A tracked vehicle's lower beam is a steel tube 40 mm wide and 30 mm high with 4 mm walls and rounded corners. A cross sleeve of 22 mm diameter passes through it and carries a suspension pivot. Measured from the sleeve's axis, the tube reaches from 4 mm below to 26 mm above, so the sleeve's hole cuts away the tube's bottom wall. We need a reinforcement for each side of the tube at each sleeve, 24 a year. Each pair must help the beam carry 950 N m of upward bending there when the end wheel's spring is fully squeezed, and 1.5 times as much in the hardest landing. Wheel rims turn 8 mm outside the tube's sides. The beam works in mud and rain.

At the sleeve the tube keeps only its top wall and the stubs of its sides, which can't carry 950 N m. The missing depth has to come back as flat plate. I use 4 mm S355, which welds to the tube and leaves 4 mm to the wheel rims.

The plate reaches 30 mm below the sleeve's axis, so 19 mm of steel runs under the hole. With a pair of plates the section modulus is about 4,900 mm³, and the stress 950,000 / 4,900 = 194 MPa. The hardest landing brings about 290 MPa, still below the steel's yield at 355 MPa.

It is 120 mm long, and its lower edges slope up towards the ends, so the stiffness changes gradually. The top edge stops 4 mm below the tube's top, where the corner radius begins, so the plate lies flat right up to its edge, and the weld there runs on the start of the radius. The hole is 22.2 mm, to slip over the sleeve. Laser cutting gives the whole outline with its 8 mm corner radii, and the part is painted with the welded beam.

The part in CadQuery (millimetres):

```python
"""Beam doubler, drawn lying flat about the sleeve's axis: x runs along the beam, y is up, and z goes through the plate. It is welded to the beam's side all round where they meet."""

import cadquery as cq

SIDES = -1, 1
BEAM_H = 30
BEAM_WALL = 4
BEAM_Z = 153
BEAM_BOTTOM = BEAM_Z - BEAM_H / 2
BEAM_TOP = BEAM_Z + BEAM_H / 2
DOUBLER_L, DOUBLER_T, DOUBLER_DROP = 120, 4, 30
STRUT_Z = 142
SLEEVE_D = 22

top, bottom = BEAM_TOP - BEAM_WALL - STRUT_Z, BEAM_BOTTOM + BEAM_WALL - STRUT_Z
half = [(SLEEVE_D - 2, -DOUBLER_DROP), (DOUBLER_L / 2, bottom), (DOUBLER_L / 2, top)]
doubler = (
    cq.Workplane("XY")
    .polyline([(s * x, z) for s in SIDES for x, z in half[::s]])
    .close()
    .extrude(DOUBLER_T / 2, both=True)
    .edges("|Z")
    .fillet(8)
    .faces(">Z")
    .workplane(origin=(0, 0, 0))
    .hole(SLEEVE_D + 0.2)
)

result = doubler
```
